- Holds two round cables, each 7 mm across, side by side on the flat steel floor of a drill's belt cover, clear of the belts. At one of the three places only one cable is present.
- Datum: an M4 screw's axis, square to the floor. The cables run parallel, 10.5 mm to each side of it.
- The screw's head is 8 mm across and is driven from above.
- The cables must not creep under vibration or a light tug, and their sheaths must not be cut.
- Dry, warm and dusty.
- Three per machine, so 15,000 a year.

At 15,000 a year a small strip part is blanked and pierced at one stroke, and formed on a multi-slide. DC01, 0.8 mm thick, bends easily and is stiff enough once arched.

The strip makes two arches with a flat between them. Each arch has a 3.5 mm inside radius to match the cable, but only 6.5 mm of height over the floor. Tightening the screw therefore squeezes a 7 mm cable by 0.5 mm. A squeeze of only 0.2 mm, under arches 6.8 mm high, would be too little: sheaths commonly vary by about 0.3 mm either way, and a 6.7 mm cable would lie 0.1 mm loose and creep. At 6.5 mm, cables of 6.7 to 7.3 mm are squeezed by 0.2 to 0.8 mm, which grips without crushing.

The outer legs stop 1.6 mm above the floor, so they do not land before the cable is held. The middle flat rests on the floor and takes the screw's force, which limits the squeeze. Its 4.5 mm hole passes the M4, and 12.4 mm between the arches clears the 8 mm head.

The strip is 16 mm wide to spread the pressure along the sheath, and its end corners are rounded to 1 mm. An empty arch does no harm.

CAD program (build123d, mm):

```python
"""Cable clamp."""

import math
from build123d import *

M4_CLEAR = 4.5
SHEET = 0.8
CLAMP_SPAN = 10.5
CLAMP_W = 16
CABLE_D = 7
SHEET_CORNER = 1
CUT = Mode.SUBTRACT


def sin(degrees):
    return math.sin(math.radians(degrees))


def cos(degrees):
    return math.cos(math.radians(degrees))


def strip(start, heading, moves, t, plane=Plane.XZ):
    """The edge of a bent strip. Its middle line goes on by a length, or bends by (degrees to the left, radius)."""
    here, sides = Vector(*start), ([], [])
    left = lambda angle: Vector(-sin(angle), cos(angle))
    ends = [Edge.make_line(here + left(heading) * t / 2, here - left(heading) * t / 2)]
    for move in moves:
        if isinstance(move, tuple):
            turn, radius = move[0], math.copysign(move[1], move[0])
            centre = here + left(heading) * radius
            for side, off in zip(sides, (t / 2, -t / 2)):
                side.append(Edge.make_three_point_arc(*[centre + left(heading + turn * f) * (off - radius) for f in (0, 0.5, 1)]))
            heading += turn
            here = centre - left(heading) * radius
        else:
            there = here + Vector(cos(heading), sin(heading)) * move
            for side, off in zip(sides, (t / 2, -t / 2)):
                side.append(Edge.make_line(here + left(heading) * off, there + left(heading) * off))
            here = there
    ends.append(Edge.make_line(here + left(heading) * t / 2, here - left(heading) * t / 2))
    face = Face(Wire([*sides[0], *sides[1], *ends]))
    return plane * (face if face.normal_at().Z > 0 else -face)


def bent(line, t, width, corners, plane=Plane.XZ):
    """A bent strip on its middle line (start, heading, moves), with the corners of its first and last end rounded."""
    with BuildPart() as piece:
        extrude(strip(*line, t, plane), width / 2, both=True)
        ends = piece.faces().filter_by(lambda face: abs(face.area - t * width) < 1e-3).sort_by_distance(plane.from_local_coords(line[0]))
        for end, radius in zip((ends[0], ends[-1]), corners):
            fillet(end.edges().sort_by(SortBy.LENGTH)[:2], radius)
    return piece.part


def clamp_line():
    arch, clear = (CABLE_D + SHEET) / 2, 1.6
    rise = CABLE_D / 2 - clear - 0.5  # the squeeze, which still holds a cable that is 0.3 thin
    half = [rise, (-180, arch), rise, (90, 1.2)]
    return (-CLAMP_SPAN - arch, clear), 90, [*half, 2 * (CLAMP_SPAN - arch - 1.2), *half[::-1]]


with BuildPart() as clamp:
    add(bent(clamp_line(), SHEET, CLAMP_W, (SHEET_CORNER, SHEET_CORNER)))
    Cylinder(M4_CLEAR / 2, 4, mode=CUT)

result = clamp.part
```
